This is the body of a ball-throwing wheel. It joins a brass bush to a soft tyre and turns at up to 11,500 rpm.

Positions are from the wheel's middle plane, positive away from the motor. The bush has a knurled shank, 5 mm across, from −3 to 5 mm, then a collar 10 mm across from 5 to 11 mm. The tyre is 12 mm wide and 52 mm outside; it needs about 3 mm of thickness, and must not wander sideways or come off. On the motor's side, two screw heads, 5 mm across, stand 8 mm from the axis and reach to −5.9 mm. The wall behind them is at −8 mm.

Each passing ball presses on the tyre for a moment, and the torque is at most 10 mN m. Low inertia is no goal, but balance is. We need 40,000 a year.

At this speed the wheel should be symmetrical, evenly thick and fixed to the bush without play. I mould it in polypropylene directly round the knurled shank, with the bush standing in the tool.

The rim is 46 mm across and 12 mm wide, which leaves 3 mm for the tyre. It is crowned: 0.4 mm lower in radius at both edges. The crown lets the two mould halves draw from the middle and holds the tyre against sideways creep. Polypropylene also gives a suitable TPE something to bond to.

Both faces are dished down to a 2 mm web, and the rim wall is 2 mm there too, thinning to 1.5 mm at its edges, so it cools fairly evenly and stays round. The dish also leaves about 5 mm between web and screw heads. A boss grips the shank from −2 mm up to the collar. On the motor's side it is 9 mm across. If it were no wider on the collar's side, the 10 mm collar would overhang it by up to 0.6 mm all round, and would trap the steel that shapes it. So there the boss is 10.2 mm across at the collar and 10.4 mm at the web; its wall is up to 2.7 mm thick. The rim runs at 28 m/s, which with the tyre's pull stresses it by only about 2 MPa.

The part in OpenSCAD (millimetres):

```openscad
// Wheel hub.

$fn = 180;

THIN_WALL = 2;
WHEEL_W = 12;
HUB_D = 46;
BUSH_D = 5;
BUSH_FOOT = -3;
BUSH_COLLAR_D = 10;
BUSH_COLLAR_Z = 5;
DISH_R = 0.8;
eps = 0.01;

rim = HUB_D / 2 - THIN_WALL;

// The hub's outside, crowned so that it draws both ways and keys the tyre.
module wheel_rim() {
    polygon([
        [0, -WHEEL_W / 2],
        [HUB_D / 2 - 0.4, -WHEEL_W / 2],
        [HUB_D / 2, 0],
        [HUB_D / 2 - 0.4, WHEEL_W / 2],
        [0, WHEEL_W / 2]
    ]);
}

// Half section of a dish, run past the axis and the open face so that only its floor corners are rounded there.
module dish(sign, end, boss) {
    over = 2;
    draft = 0.2 / (WHEEL_W / 2 - 1);
    offset(r = DISH_R) offset(delta = -DISH_R)
        polygon([
            [-over, end],
            [boss - 0.1, end],
            [boss, sign],
            [rim - 0.1, sign],
            [rim + 0.1 + over * draft, sign * (WHEEL_W / 2 + over)],
            [-over, sign * (WHEEL_W / 2 + over)]
        ]);
}

difference() {
    rotate_extrude()
        difference() {
            wheel_rim();
            // dished from both sides; on the collar's side the boss is wider than the collar, so that the tool draws past it
            dish(1, BUSH_COLLAR_Z, BUSH_COLLAR_D / 2 + 0.2);
            dish(-1, BUSH_FOOT + 1, BUSH_D / 2 + THIN_WALL);
        }
    translate([0, 0, -WHEEL_W / 2 - eps])
        cylinder(d = BUSH_D, h = WHEEL_W + 2 * eps);
}
```
